A ball-shaped robot rights itself because its weight lies low, and one of these sits at the foot of each side. Distances are from the ball's centre. The space is bounded inward by a flat upright wall 30.5 mm to the side, and outward by the round shell, 45.5 mm in inside radius, with screw bosses that begin 34.6 mm to the side. Overhead, other parts begin 15.3 mm below the centre. At least 11.5 g is wanted on each side, as low as it will go. The part is glued to the wall, doesn't move and carries nothing, but indoor damp reaches it. Left and right should take the same piece, 300,000 a year in all.

The space between wall and bosses is 4.1 mm thick, so a flat 4 mm plate fills it. At its outer face, 34.5 mm to the side, the shell leaves a radius of √(45.5² − 34.5²) = 29.7 mm. I draw the lower edge at 29.2 mm and cut the top straight, 16.7 mm below the centre.

That segment has about 413 mm², or 1.65 cm³. In steel it weighs 13 g; die-cast zinc would give 11 g and miss the target. Its own centre lies about 22 mm below the ball's.

A flat outline suits blanking from strip, one stroke a piece, with zinc plating against rust. The two corners are rounded to 2 mm. The plate is symmetrical, so one tool serves both sides.

The model, in CadQuery:

```python
"""Counterweight. Fills the foot of one side of the ball. With a zinc casting between the wheels, two of these bring the robot's centre of mass 7 mm under the ball's, so that it rights itself.
X runs fore and aft and Y up, both from the ball's centre; Z runs through the thickness, from one face. HEIGHT and WEIGHT_TOP count from the floor."""

import cadquery as cq

BALL_R, HEIGHT = 47.5, 89.2
BALL_Z = HEIGHT - BALL_R
WEIGHT_T, WEIGHT_R, WEIGHT_TOP = 4, 29.2, 25

below_top = (
    cq.Workplane("XY")
    .center(0, WEIGHT_TOP - BALL_Z - WEIGHT_R / 2)
    .rect(2 * WEIGHT_R, WEIGHT_R)
    .extrude(WEIGHT_T)
)

weight = (
    cq.Workplane("XY")
    .circle(WEIGHT_R)
    .extrude(WEIGHT_T)
    .intersect(below_top)
    .edges("|Z")
    .fillet(WEIGHT_T / 2)
)

result = weight
```
